A rubber safety edge runs across the front of a 160 kg cleaning robot, just above the floor. We need the piece that carries it and passes a knock into the frame.

Datum: floor and centre plane; y is negative to the front. The robot's front wall is 3 mm plastic. It leans back 9 degrees, and its outer face is at y -521 at its foot, z 30. At x ±190 it turns back by about 45 degrees. Four M5 screws come out through it, square to the wall, at x ±70 and ±160, z 46. They project 9 mm. Steel stays support the wall from behind at x ±126, from z 32 to 68.

The safety edge is 430 mm long. Its flat back is 14 mm high, centred at z 40, and must stand upright at y -551. It sticks on. Its lead comes out of the flat back at x -209, z 40, and needs a way 8 mm wide to the rear.

Design for 500 N to the rear anywhere along the edge. The area is wet, and hands and ankles touch it. 300 a year.

The same section is needed along the whole width, with one face leaning 9 degrees and one upright. An aluminium extrusion gives both faces without machining. I saw it to 430 mm, mill a slot for the lead, tap it and powder coat it. It is as long as the rubber: a rail that ended with the wall's flat, at 380 mm, would leave 25 mm of rubber free at each end, and a knock there would fold the rubber back and not reach the frame. The slot goes through the -x end: at z 40, 8 mm high, 12 mm long and open at the end, so the lead is laid in from the side. I deburr it, so that it doesn't chafe the lead.

The section fills the wedge between wall and rubber: 30 mm deep at its foot, with a 19 mm high upright face for the 14 mm rubber back. Behind, it rises to z 62, so it rests on the wall over 31 mm and doesn't tilt under a knock.

The worst knock comes at the rubber's end, 89 mm outside a stay: 500 N × 89 mm = 44.5 Nm. The lower block alone, 20 mm high and 31 mm deep, has a modulus of 3,200 mm³, so the stress is 14 MPa. The slot leaves 12 mm of the block's height, with 1,900 mm³; there the same knock makes 500 N × 12 mm = 6 Nm, or 3 MPa.

The four holes are tapped M5, 11 mm deep, more than the screws' 9 mm. They lie square to the leaning face. Chamfers of 0.5 mm at nose and foot, and brushed ends, protect hands. The die rounds the two edges at the top, z 62, by 0.5 mm too: fingers reach them, and left sharp they could cut.

The model, in build123d:

```python
"""Bumper rail."""

import math
from build123d import *

COWL_FOOT = 30
COWL_REAR = -212
COWL_LOW = [(0, -521), (190, -521), (250, -460), (281, -295), (276, COWL_REAR)]  # plan at the foot
COWL_LEAN = [9, 9, 8.5, 8.5]  # of each wall
BUMPER_Y = -568
BUMPER_Z = 40
BUMPER_D = 18
RAIL_L = 430  # as long as the rubber, to back its ends
LEAD_SLOT = (12, 8)  # length from the rail's -x end, height
EDGE_BREAK = 0.5  # on metal edges that a hand meets
CUT = Mode.SUBTRACT
UP = (0, 0, 1)


def sin(angle):
    return math.sin(math.radians(angle))


def cos(angle):
    return math.cos(math.radians(angle))


def tan(angle):
    return math.tan(math.radians(angle))


def holes(plane, points, d, reach=1500):
    with Locations(plane), Locations(*points):
        Cylinder(d / 2, 2 * reach, mode=CUT)


def outline(plane, points, radius=0):
    with BuildSketch(plane) as sketch:
        turn = sum(a[0] * b[1] - a[1] * b[0] for a, b in zip(points, [*points[1:], points[0]]))
        Polygon(*(points if turn > 0 else points[::-1]), align=None)
        if radius:
            fillet(sketch.vertices(), radius)
    return sketch.sketch


def cowl_wall(k):
    """The plane of the cowl's k-th wall from the front, with its origin in the middle of its foot."""
    a, b = (Vector(*p, COWL_FOOT) for p in COWL_LOW[k:k + 2])
    return leaning(a, b, COWL_LEAN[k])


def leaning(a, b, lean):
    along = (b - a).normalized()
    return Plane((a + b) / 2, x_dir=along, z_dir=along.cross(Vector(UP)) * cos(lean) + Vector(UP) * sin(lean))


def on_cowl(k, z, along=0):
    return Location(cowl_wall(k)) * Pos(along, (z - COWL_FOOT) / cos(COWL_LEAN[k]))


BUMPER_SCREWS = [on_cowl(0, 46, x - COWL_LOW[1][0] / 2) for x in (-160, -70, 70, 160)]


def rail_section():
    wall = lambda z: COWL_LOW[0][1] + (z - COWL_FOOT) * tan(COWL_LEAN[0])
    nose, low = BUMPER_Y + BUMPER_D / 2 + 8, COWL_FOOT + EDGE_BREAK
    return [(wall(COWL_FOOT) - EDGE_BREAK, COWL_FOOT), (wall(low), low), (wall(62), 62), (wall(62) - 9, 62), (wall(62) - 13, 52),
            (nose + EDGE_BREAK, 50), (nose, 50 - EDGE_BREAK), (nose, low), (nose + EDGE_BREAK, COWL_FOOT)]


with BuildPart() as rail:
    extrude(outline(Plane.YZ, rail_section()), RAIL_L / 2, both=True)
    fillet(rail.edges().group_by(Axis.Z)[-1].filter_by(Axis.X), EDGE_BREAK)
    with BuildSketch(Plane.XZ.offset(-BUMPER_Y)):
        with Locations((-RAIL_L / 2, BUMPER_Z)):  # half of it lies beyond the rail's end
            SlotOverall(2 * LEAD_SLOT[0], LEAD_SLOT[1])
    extrude(amount=100, both=True, mode=CUT)
    for place in BUMPER_SCREWS:
        holes(place, [(0, 0)], 5, 11)
        holes(place, [(0, 0)], 4.2, 14)

result = rail.part
```
